The motor controller in a drone's tail is cooled by air from a scoop under the belly. A passage is needed from the belly up through the equipment shelf. Quantity: 100 a year.

Datum: centreline, y aft, z from the hull's widest line, in mm.

- The shelf's underside is at z -34. Its opening is 44 wide and runs from y 725 to 762. The controller's heat spreader lies on top of the shelf and covers the opening from y 739 aft, so the air leaves through the front 14 mm.
- The belly's inner face lies about 55 mm below the shelf and is curved both ways. Its inlet is 36 wide and 20 long, centred at y 745.
- All the air has to reach the shelf's opening: about 4 L/s in cruise, with no leak into the bay.
- No load but vibration. Some dust and drizzle come in with the air.

Nothing loads this duct, so it can be as thin as it prints well: 1 mm of PA12. Powder printing also gives the lower end its double curve, which a folded sheet would not follow.

The passage keeps the shelf opening's full size, 44 x 37 mm, all the way down. At 4 L/s the air moves at 0.004 / (0.044 x 0.037) = 2.5 m/s, so the duct adds little resistance. The narrow place is above it, in front of the heat spreader: 0.004 / (0.044 x 0.014) = 6.5 m/s. The inlet in the belly is smaller than the passage and lies wholly inside the passage's outline.

A 1 mm edge would be a poor bond and would leak. Each end therefore has a flange that stands 2 mm out from the wall all round, flat under the shelf and curved on the belly. The lower flange is set back from the skin by a 0.17 mm bond line. Glue on both flanges holds the trunk and seals it.

The part in build123d (millimetres):

```python
"""Air trunk. Bonded to belly and shelf, it leads all of the belly scoop's air up to the shelf's opening."""

import math
from functools import cache
from build123d import *

GLUE = 0.17  # bond line between a skin and what lies inside it
HULL = [  # y, half width, height above and depth below the waterline
    (-580, 0, 0, 0), (-530, 60, 46, 50), (-400, 107, 97, 101), (-230, 132, 137, 128), (0, 138, 158, 138), (230, 133, 159, 135),
    (480, 116, 136, 118), (720, 94, 104, 93), (940, 74, 77, 68), (1130, 58, 55, 51), (1310, 43, 40, 40)]
HULL_FULLNESS = 2.5
HULL_DRAFT = 2
HULL_WALL = 1.1
PRINT_WALL = 1
NOSE_Y = HULL[0][0]
PLY = 4
SHELF_Z = -30
DUCT = (44, 22, 725)
TRUNK_END = 762
TRUNK_FLANGE = 3
HIGH = (Align.CENTER, Align.CENTER, Align.MAX)


def curve(point, start, end, steps):
    """A spline through point(t), with its true direction at both ends."""
    step, near = (end - start) / steps, (end - start) * 1e-5
    ways = [(point(start + near) - point(start)) * (step / near), (point(end) - point(end - near)) * (step / near)]
    return Edge.make_spline([point(start + k * step) for k in range(steps + 1)], ways, parameters=list(range(steps + 1)), scale=False)


def closed(*parts):
    """A wire through edges and points, with straight lines where they don't meet."""
    ends = [(p.start_point(), p.end_point()) if isinstance(p, Edge) else (Vector(p), Vector(p)) for p in parts]
    edges = []
    for part, (_, end), (start, _) in zip(parts, ends, ends[1:] + ends[:1]):
        edges += [part] if isinstance(part, Edge) else []
        edges += [Edge.make_line(end, start)] if (start - end).length > 1e-5 else []
    return Wire(edges)


def spread(start, end, step):
    count = max(round(abs(end - start) / step), 1)
    return [start + (end - start) * k / count for k in range(count + 1)]


@cache
def hull_bends():
    """Second derivatives of the natural spline through HULL, which runs on the root of the distance from the nose."""
    u = [math.sqrt(row[0] - NOSE_Y) for row in HULL]
    bends = [[0.0] * 3 for _ in u]
    for _ in range(40):
        for k in range(1, len(u) - 1):
            a, b = u[k] - u[k - 1], u[k + 1] - u[k]
            for i in range(3):
                kink = (HULL[k + 1][i + 1] - HULL[k][i + 1]) / b - (HULL[k][i + 1] - HULL[k - 1][i + 1]) / a
                bends[k][i] = (6 * kink - a * bends[k - 1][i] - b * bends[k + 1][i]) / (2 * (a + b))
    return u, bends


def hull_sizes(y, inset=0):
    """Half width, height and depth at y, inset below the outer surface."""
    if inset:
        return [v - inset * math.hypot(1, (w - v) / 0.1) for v, w in zip(hull_sizes(y), hull_sizes(y + 0.1))]
    knots, bends = hull_bends()
    u = math.sqrt(y - NOSE_Y)
    k = min(sum(u > v for v in knots[1:]), len(knots) - 2)
    h = knots[k + 1] - knots[k]
    b = (u - knots[k]) / h
    a = 1 - b
    return [a * HULL[k][i + 1] + b * HULL[k + 1][i + 1] + ((a**3 - a) * bends[k][i] + (b**3 - b) * bends[k + 1][i]) * h * h / 6 for i in range(3)]


def hull_arc(sizes, side, place):
    """Half a section, above (1) or below (-1) the waterline; place turns (x, z) into a point."""
    wide, high = sizes[0], sizes[1 if side > 0 else 2]

    def point(turn):
        c, s = math.cos(turn), abs(math.sin(turn))
        full = (abs(c) ** HULL_FULLNESS + s**HULL_FULLNESS) ** (1 / HULL_FULLNESS)
        return place((wide - math.tan(math.radians(HULL_DRAFT)) * high * s / full) * c / full, side * high * s / full)

    return curve(point, *((0, math.pi) if side > 0 else (math.pi, 0)), 20)


def hull_body(stations, inset=0):
    return Solid.make_loft([closed(*(hull_arc(hull_sizes(y, inset), side, lambda x, z: Vector(x, y, z)) for side in (1, -1))) for y in stations])


(wide, _, front), top = DUCT, SHELF_Z - PLY

def inside(inset):
    return hull_body(spread(front - 20, TRUNK_END + 20, 20), inset)

with BuildPart() as trunk:
    with Locations((0, (front + TRUNK_END) / 2, top)):
        Box(wide + 2 * TRUNK_FLANGE, TRUNK_END - front + 2 * TRUNK_FLANGE, 70, align=HIGH)
    with BuildPart(mode=Mode.PRIVATE) as between_flanges:
        with Locations((0, (front + TRUNK_END) / 2, top - PRINT_WALL)):
            Box(2 * wide, 2 * wide - 20, 70, align=HIGH)
            Box(wide + 2 * PRINT_WALL, TRUNK_END - front + 2 * PRINT_WALL, 70, align=HIGH, mode=Mode.SUBTRACT)
        add(inside(HULL_WALL + GLUE + PRINT_WALL), mode=Mode.INTERSECT)
    add(between_flanges.part, mode=Mode.SUBTRACT)
    with Locations((0, (front + TRUNK_END) / 2, top)):
        Box(wide, TRUNK_END - front, 70, align=HIGH, mode=Mode.SUBTRACT)
    add(inside(HULL_WALL + GLUE), mode=Mode.INTERSECT)

result = trunk.part
```
